Middle section of a small servo's three-part case. It carries motor, sensor and gear bearings. 200,000 a year; bores can't be reamed.

Datum: lower seam, body middle; x toward the lead.
- Outline 23.3 x 12 mm at z 0, 23.0 x 11.7 at the upper seam, z 7.8.
- Motor: x -5.7, 10 mm round, flats 8 apart across x, face at z 6.3, nose 3 x 0.6. Its pinion, 2.34 across, turns from z 7.1 up.
- Potentiometer: x 5.9, 7.6 round, flat back at +y, face at z 6.3, bush 2.4 x 0.3.
- Gear pin: 1 mm, x 0, foot at z 6.05. Its wheel, 9.8 across, runs at z 7.2.
- Output shaft: 1.2 mm, x 5.9, up to 22 N sideways. The gear on it bears at z 8.5.
- Top case's keys: 0.98 x 0.78, at x 2.95, y ±4.85, down to z 6.9.
- Screws: 1 mm, at ±10.35, ±4.7.
- Lead collar: neck 3.9 wide, held at z -4.95 to -3.45 in the end wall.
- Keep dust out at both seams.

Every lower seat that sets a gear centre belongs in one piece, so a 1.5 mm deck closes the top of this section. It is injection moulded in glass-filled PBT, which is stiff and hardly swells. Pin seat, shaft bore and key pockets are formed by the same mould half.

The pin's seat is 0.99 mm, a light press, in a blind boss. The shaft's bore is 1.23 mm and 1.85 mm long: 22 N / (1.2 x 1.85) = 10 MPa. It continues up into a 3 mm boss that bears the gear above. The first wheel's well cuts into that boss and leaves only about 0.27 mm beside the bore.

Wells 0.7 mm deep sink most of the first mesh into the deck. Below it, a cross wall and two ribs hold the motor's flats, and two more ribs clock the potentiometer. Lips 0.6 mm high cover parts of both seams. A forked tongue, 3.8 mm between its prongs, grips the collar while the case is closed.

CAD program (build123d, mm):

```python
"""Middle case. Origin at the lower seam."""

from collections import namedtuple
from math import radians, tan
from build123d import *

LENGTH = 23.3
WIDTH = 12
BOTTOM_H = 7.9
MIDDLE_H = 7.8
DRAFT, RIB_DRAFT = 1, 0.5
CORNER_R = 0.5
BLEND_R = 0.25
SEAM_BEVEL = 0.1
WALL, RIB, INSIDE_R, FLOOR_R = 1, 0.9, 0.3, 0.25
SEAM_PLAY, LIP_H, REBATE_W = 0.1, 0.6, 0.55
END_STEP_L, SIDE_STEP_L, SIDE_STEP_X = 5.8, 10.6, 3.2
END_LIP_L, SIDE_LIP_L, SIDE_LIP_X, LEAD_IN = 6.2, 5, -6.2, 0.15
DECK_T = 1.5
WELL_DEPTH = 0.7
PINION_WELL_D = 6.4
BOSS_WELL_D = 9
KEY_W = 1
KEY_L = 0.8
KEY_H = 0.9
KEY_SPAN = 10.5
SCREW_X = 10.35
SCREW_Y, POST_R, POST_CORNER_R = 4.7, 1.25, 1
SCREW_HOLE_D = 1.15
PIN_X, OUTPUT_X = 0, 5.9
Gear = namedtuple("Gear", "teeth module pressure_angle shift addendum")
MOTOR_PINION, FIRST_WHEEL = Gear(9, 0.2, 20, 0.5, 0.85), Gear(48, 0.2, 20, -0.5, 0.95)
FIRST_FACE = 0.8
SECOND_FACE = 0.9
THIRD_FACE = 1.9
OUTPUT_FACE = 3.2
FACE_GAP, END_PLAY, TIP_GAP = 0.2, 0.15, 0.12  # the end play is that of each axis's whole stack
RUNNING_PLAY = 0.03
SLIP_PLAY = 0.02
PIN_PRESS = 0.01
THRUST_D = 2.4
THRUST_H = 0.1
JOURNAL_BOSS_D = 3
NEST_DEPTH = 0.3
PIN_D, PIN_L, PIN_BOSS_D, PIN_SOCKET_DEPTH = 1, 10, 2.6, 1.2  # ISO 8734 dowel
SHAFT_D = 1.2
MOTOR_D = 10
MOTOR_FLATS = 8
MOTOR_NOSE_D = 3
POT_D = 7.6
POT_H = 3.2
POT_BUSH_D = 2.4
POT_BUSH_H = 0.3
UNIT_PLAY = 0.05
SEAT_PLAY, RIB_L, MOTOR_RIB_H, MOTOR_RIB_PITCH, POT_RIB_PITCH = 0.1, 1.5, 5, 3, 4
LEAD_Z = 3.8
COLLAR_H = 1.9
COLLAR_NECK_W = 3.9
COLLAR_SQUEEZE = 0.3
FORK_SQUEEZE = 0.1
TONGUE_W = 5.7
TONGUE_LEAD_IN = 0.3
SLOPE = tan(radians(DRAFT))
DECK_L, DECK_W = LENGTH - 2 * MIDDLE_H * SLOPE, WIDTH - 2 * MIDDLE_H * SLOPE
MOTOR_X = PIN_X - (MOTOR_PINION.teeth + FIRST_WHEEL.teeth) * MOTOR_PINION.module / 2
KEY_X = (PIN_X + OUTPUT_X) / 2
FIRST_Z = THRUST_H - WELL_DEPTH  # these heights count from the deck
SECOND_Z = FIRST_Z + FIRST_FACE + FACE_GAP
THIRD_Z = SECOND_Z + SECOND_FACE + FACE_GAP
OUTPUT_Z = THIRD_Z + THIRD_FACE + FACE_GAP
BOSS_Z = SECOND_Z + NEST_DEPTH
CEILING_Z = OUTPUT_Z + OUTPUT_FACE + THRUST_H + END_PLAY
PIN_Z = CEILING_Z + PIN_SOCKET_DEPTH - PIN_L
SHAFT_BORE = SHAFT_D + RUNNING_PLAY
COLLAR_X = LENGTH / 2 - (BOTTOM_H - LEAD_Z) * SLOPE - WALL / 2
SLOT_DEPTH = BOTTOM_H - LEAD_Z + COLLAR_H / 2
SCREWS = [(sx * SCREW_X, sy * SCREW_Y) for sx in (-1, 1) for sy in (-1, 1)]
UP, DOWN = (Align.CENTER, Align.CENTER, Align.MIN), (Align.CENTER, Align.CENTER, Align.MAX)


def level(z):
    return Plane.XY.offset(z)


def under(z):
    """The level z with its normal downward."""
    return Plane((0, 0, z), x_dir=(1, 0, 0), z_dir=(0, 0, -1))


def tip_radius(gear):
    return gear.module * (gear.teeth / 2 + gear.shift + gear.addendum)


def room(mouth, length, width, depth):
    """The drafted inside of a case part, with a post round the screw in each corner."""
    with BuildPart() as inside:
        with BuildSketch(mouth) as outline:
            Rectangle(length - 2 * WALL, width - 2 * WALL)
            with GridLocations(2 * (SCREW_X + POST_R), 2 * (SCREW_Y + POST_R), 2, 2):
                RectangleRounded(4 * POST_R, 4 * POST_R, POST_CORNER_R, mode=Mode.SUBTRACT)
            fillet([v for v in outline.vertices() if abs(v.X) > length / 2 - WALL - 0.01 or abs(v.Y) > width / 2 - WALL - 0.01], INSIDE_R)
        extrude(amount=depth)
        draft(inside.faces().sort_by(Axis.Z)[1:-1], mouth, DRAFT)
        fillet(inside.edges().group_by(Axis(mouth.origin, mouth.z_dir))[-1], FLOOR_R)
    return inside.part


def rebate_outline(play):
    """The step of the lower seam: along the motor's end wall and both sides, clear of the screw posts and the motor."""
    inset = 2 * (WALL - REBATE_W + play)
    with BuildSketch() as step:
        Rectangle((LENGTH - inset) / 2, END_STEP_L - 2 * play, align=(Align.MAX, Align.CENTER))
        with Locations((SIDE_STEP_X, 0)):
            Rectangle(SIDE_STEP_L - 2 * play, WIDTH - inset)
    return step.sketch


def motor_outline(play=0):
    with BuildSketch() as outline:
        Circle(MOTOR_D / 2 + play)
        Rectangle(MOTOR_FLATS + 2 * play, MOTOR_D + 1, mode=Mode.INTERSECT)
    return outline.sketch


def key_outline(play):
    """The two keys between top case and deck: one at each side wall, half way between the gear axes."""
    with BuildSketch() as keys:
        with Locations((KEY_X, 0)), GridLocations(0, KEY_SPAN - KEY_L, 1, 2):
            Rectangle(KEY_W - play, KEY_L - play)
    return keys.sketch


def slot_outline(width, floor, mouth):
    """A drafted slot across the end wall, from its floor to its mouth, which has a lead-in."""
    way = 1 if mouth > floor else -1
    half = width / 2 + abs(mouth - floor) * SLOPE
    side = [(width / 2, floor), (half, mouth - way * TONGUE_LEAD_IN), (half + TONGUE_LEAD_IN, mouth)]
    with BuildSketch(Plane.YZ.offset(COLLAR_X)) as slot:
        Polygon(*side, *[(-y, z) for y, z in reversed(side)], align=None)
    return slot.sketch


def screw_passage(z0, z1):
    """A clearance hole, drafted from both ends to its narrowest half way."""
    waist = SCREW_HOLE_D / 2
    mouth = waist + (z1 - z0) / 2 * tan(radians(RIB_DRAFT))
    with BuildPart() as passage:
        with BuildSketch(Plane.XZ):
            Polygon((0, z0), (mouth, z0), (waist, (z0 + z1) / 2), (mouth, z1), (0, z1), align=None)
        revolve(axis=Axis.Z)
    return passage.part


def shallow_seat(d, depth):
    """A flat-floored seat, rising from z = 0, with a lead-in."""
    with BuildPart() as seat:
        with BuildSketch(Plane.XZ):
            Polygon((0, 0), (d / 2 + LEAD_IN, 0), (d / 2, LEAD_IN), (d / 2, depth), (0, depth), align=None)
        revolve(axis=Axis.Z)
    return seat.part


mount, pin_floor, tongue = MIDDLE_H - DECK_T, MIDDLE_H + PIN_Z, SLOT_DEPTH - SEAM_PLAY
flat = MOTOR_FLATS / 2 + SEAT_PLAY
with BuildPart() as case:
    with BuildSketch():
        RectangleRounded(LENGTH, WIDTH, CORNER_R)
    extrude(amount=MIDDLE_H, taper=DRAFT)
    chamfer(case.edges().group_by(Axis.Z)[-1], SEAM_BEVEL)
    add(room(level(0), LENGTH, WIDTH, mount), mode=Mode.SUBTRACT)
    # Lip into the bottom case
    with BuildSketch(under(0)):
        add(rebate_outline(SEAM_PLAY))
        Rectangle(LENGTH - 2 * WALL, WIDTH - 2 * WALL, mode=Mode.SUBTRACT)
    extrude(amount=LIP_H)
    # Forked tongue: it holds the collar by its neck while the bottom case goes on, and then squeezes it onto the wires
    with BuildSketch(under(0)):
        with Locations(((LENGTH - WALL) / 2, 0)):
            Rectangle(WALL, TONGUE_W + 2 * tongue * SLOPE)
    extrude(amount=tongue, taper=DRAFT)
    extrude(slot_outline(COLLAR_NECK_W - FORK_SQUEEZE, COLLAR_H - COLLAR_SQUEEZE - SLOT_DEPTH, -tongue), WALL, both=True, mode=Mode.SUBTRACT)
    # Motor pocket: side walls relieved right down to the seam, a cross wall and two ribs on the flats
    extrude(under(mount) * Pos(MOTOR_X, 0) * motor_outline(SEAT_PLAY), mount, taper=-RIB_DRAFT, mode=Mode.SUBTRACT)
    with BuildSketch(under(mount)):
        with Locations((MOTOR_X + flat + WALL / 2, 0)):
            Rectangle(WALL, WIDTH - WALL)
        with Locations((MOTOR_X - flat - RIB_L / 2, 0)), GridLocations(0, MOTOR_RIB_PITCH, 1, 2):
            Rectangle(RIB_L, WALL)
    extrude(amount=MOTOR_RIB_H, taper=RIB_DRAFT)
    # Boss for the gear pin
    with BuildSketch(under(mount)):
        with Locations((PIN_X, 0)):
            Circle(PIN_BOSS_D / 2)
    extrude(amount=mount - pin_floor + WALL, taper=RIB_DRAFT)
    # Ribs that clock the potentiometer by its flat back
    with BuildSketch(level(mount)):
        with Locations((OUTPUT_X, POT_D / 2 + SEAT_PLAY + RIB_L / 2)), GridLocations(POT_RIB_PITCH, 0, 2, 1):
            Rectangle(RIB, RIB_L)
    extrude(amount=-(POT_H - WALL))
    # Dust lips into the top case, clear of the wheels
    inset = 2 * (WALL + SEAM_PLAY) + RIB
    with BuildSketch(level(MIDDLE_H)):
        with Locations(((inset - DECK_L) / 2, 0)):
            Rectangle(RIB, END_LIP_L)
        with Locations((SIDE_LIP_X, 0)), GridLocations(0, DECK_W - inset, 1, 2):
            Rectangle(SIDE_LIP_L, RIB)
    extrude(amount=LIP_H, taper=5 * DRAFT)
    # The output shaft's lower journal, in a boss that bears the second gear and all downward thrust
    with Locations(level(MIDDLE_H - WELL_DEPTH)):
        with Locations((MOTOR_X, 0)):
            Cylinder(PINION_WELL_D / 2, WELL_DEPTH, align=UP, mode=Mode.SUBTRACT)
        with Locations((OUTPUT_X, 0)):
            Cylinder(BOSS_WELL_D / 2, WELL_DEPTH, align=UP, mode=Mode.SUBTRACT)
            Cylinder(JOURNAL_BOSS_D / 2, WELL_DEPTH + BOSS_Z, align=UP)
        # Well for the first wheel, with its thrust pad
        with Locations((PIN_X, 0)):
            Cylinder(tip_radius(FIRST_WHEEL) + TIP_GAP, WELL_DEPTH + BOSS_Z, align=UP, mode=Mode.SUBTRACT)
            Cylinder(THRUST_D / 2, THRUST_H, align=UP)
    with Locations((OUTPUT_X, 0, MIDDLE_H + BOSS_Z)):
        Hole(SHAFT_BORE / 2)
    with Locations((PIN_X, 0, MIDDLE_H + FIRST_Z)):
        CounterSinkHole((PIN_D - PIN_PRESS) / 2, PIN_D / 2 + LEAD_IN, FIRST_Z - PIN_Z, 90)
    # Pockets for the top case's keys, formed by the same steel as pin seat and journal; they open into the wells, which leaves no thin web
    with Locations((KEY_X, 0, MIDDLE_H)):
        Box(KEY_W, KEY_SPAN, WELL_DEPTH, align=DOWN, mode=Mode.SUBTRACT)
    fillet(case.edges(Select.LAST).filter_by(Axis.Z).sort_by_distance((KEY_X, 0, MIDDLE_H))[:4], BLEND_R)
    extrude(level(MIDDLE_H) * key_outline(0), -KEY_H - SEAM_PLAY, mode=Mode.SUBTRACT)
    # Seats of the motor's and the potentiometer's noses
    for x, d, depth in ((MOTOR_X, MOTOR_NOSE_D + SLIP_PLAY, DECK_T), (OUTPUT_X, POT_BUSH_D + UNIT_PLAY, POT_BUSH_H + UNIT_PLAY)):
        with Locations((x, 0, mount)):
            add(shallow_seat(d, depth), mode=Mode.SUBTRACT)
    with Locations(*SCREWS):
        add(screw_passage(0, MIDDLE_H), mode=Mode.SUBTRACT)

result = case.part
```
